The shell round a stackable home battery module closes its four sides and carries the tower on its top edge: seven 48.4 kg modules and an 8 kg control unit, 3.4 kN, with the next shell up to 1 mm out of line both ways. Heights are from its underside: inside it sit a floor tray (0 to 14 mm) and a ring plate (154 to 156 mm), both 671.8 x 346.8 mm with 33.4 mm corners, and a lid whose top is at 160 mm; a lifting bracket at each end passes 950 N into the end wall between 109 and 154 mm. An M32 breather with a 42 mm flange goes through the back, 110 mm up and 275 mm left of centre seen from the front; the shell stands in a garage, must keep IP55 and a 750 x 400 mm footprint, and 100,000 are needed a year.

The shell is one strip of 1.5 mm DC01, nearly 2 m long. At 100,000 a year it comes from coil slit to 160 mm: a small press tool pierces the one hole and crops the strip, so no die need be as long as the strip. It is then rolled at four corners and butt welded. The only seam is at the back, and is dressed flush inside and out, as floor and ring leave it only 0.1 mm. Powder coat follows welding.

The strip's section is 1,985 x 1.5 = 2,980 mm², so the tower's 3.4 kN gives 1.1 MPa. A flat side 160 mm high buckles near 190,000 x (1.5/160)² = 17 MPa. Thickness matters more at the edge: with the next shell 1 mm out of line both ways, 0.5 mm still overlaps, at 3,400 / (1,985 x 0.5) = 3.4 MPa. A 1 mm sheet would have no overlap left.

Outside it measures 675 x 350 mm with 35 mm corners, which leaves 0.1 mm a side round floor and ring for welding. It is 160 mm high, level with the lid. The 32.3 mm hole passes the breather's thread, and its flange lands on flat wall.

The model, in build123d:

```python
"""Wall."""

from build123d import *

length, width, height, corner = 675, 350, 160, 35
sheet = 1.5
breather_at, breather_d = (-275, 110), 32  # M32 x 1.5 in the back wall
breather_hole = breather_d + 0.3


def outline(inset=0):
    return RectangleRounded(length - 2 * inset, width - 2 * inset, corner - inset)


with BuildPart() as p:
    with BuildSketch():
        outline()
        RectangleRounded(length - 2 * sheet, width - 2 * sheet, corner - sheet, mode=Mode.SUBTRACT)
    extrude(amount=height)
    with BuildSketch(Plane.XZ), Locations(breather_at):
        Circle(breather_hole / 2)
    extrude(amount=-width, mode=Mode.SUBTRACT)

result = p.part
```
